Air leaves a robot vacuum's dust bin upward through a filter, then forward to the fan. Your part holds the filter and lifts out by hand for cleaning. It must not go in back to front.

The pleated filter is 120 x 44 x 9 mm, with a 2 mm foam sheet of the same outline under it. Heights are from the bin's filter seats. Stops at the two ends are 124.2 mm apart. The bin's front wall and the ribs behind are 49.4 mm apart; between those two ribs, over the middle 78.5 mm of the width, there is more room to the rear. The outlet in the front wall is 82 mm wide, from 12.5 to 18.5 mm high, and a 3 mm foam seal goes between it and your part. The lid's gasket presses down on a rim at 20.2 mm. Beyond the ends, 25 mm are free above the stops.

A clogged filter sees 1,250 Pa. 100,000 a year.

The tray is a box, open at the top, moulded in ABS with 1.6 mm walls. Over its 47.5 x 124 mm outline a clogged filter gives only about 7 N.

Its rim ends at 20.2 mm, so the lid's gasket closes it. Air comes up through twelve windows of 18.5 x 17.5 mm, 3,900 mm² in all, with 2.5 mm bars that carry the foam sheet. Sheet and filter end 12.6 mm above the seats. The front wall is cut down to 12.5 mm over 82 mm, so clean air goes straight to the outlet.

The tray leaves about 2 mm at the front wall, which squeezes the 3 mm foam by a third. I use that gap for the key as well: a rib stands 4 mm out at the back. Turned round, the rib lands on the front wall and the tray won't go down.

Two tabs, 10 mm out at the ends, give fingers a hold on a dusty part.

The part in CadQuery (millimetres):

```python
"""Filter tray, in its place in the cleaner: x forward, y left, z up from the ground. The bin's filter seats are at z = 41."""

import cadquery as cq

WALL, DRAFT = 2.5, 0.6
MOUTH_HALF = 42
BIN_TOP = 65.7
LID_Z = BIN_TOP - WALL
FILTER = (-120.1, -72.6, -62, 62)
FILTER_Z = 41
FILTER_WALL = 1.6
OUTLET_Z, OUTLET_HALF = (53.5, 59.5), MOUTH_HALF - 1
SEAL_Z = LID_Z - 2

x0, x1, y0, y1 = FILTER
length, width, height = x1 - x0, y1 - y0, SEAL_Z - FILTER_Z
middle = ((x0 + x1) / 2, (y0 + y1) / 2)
seal = cq.Workplane("XY", origin=(*middle, SEAL_Z))


def filter_tray_body():
    outline = cq.Sketch().rect(length, width).vertices().fillet(3)
    return seal.placeSketch(outline).extrude(-height, taper=DRAFT)


# a key: turned round, it stands on the bin's front wall
key = (
    cq.Workplane("XY", origin=(x0 - 1.5, 30.8, SEAL_Z))
    .rect(5, 1.6)
    .extrude(-height, taper=DRAFT)
)

# tabs to pull it out by
tabs = (
    cq.Workplane("XY", origin=(*middle, SEAL_Z - FILTER_WALL))
    .pushPoints([(0, y0), (0, y1)])
    .box(16, 20, FILTER_WALL, centered=(True, True, False))
    .edges("|Z")
    .fillet(3)
)

inside = (
    cq.Sketch()
    .rect(length - 2 * FILTER_WALL, width - 2 * FILTER_WALL)
    .vertices()
    .fillet(1.2)
)
cavity = seal.placeSketch(inside).extrude(-(height - FILTER_WALL), taper=DRAFT)

windows = (
    cq.Workplane("XY", origin=(*middle, FILTER_Z))
    .rarray(21, 20, 2, 6)
    .box(18.5, 17.5, FILTER_WALL, centered=(True, True, False))
    .edges("|Z")
    .fillet(1.5)
)

outlet = (
    cq.Workplane("XY", origin=(x1 - 1, 0, SEAL_Z))
    .rect(6, 2 * OUTLET_HALF)
    .extrude(-(SEAL_Z - OUTLET_Z[0]), taper=DRAFT)
)

result = (
    filter_tray_body()
    .union(key)
    .union(tabs)
    .cut(cavity)
    .cut(windows)
    .cut(outlet)
)
```
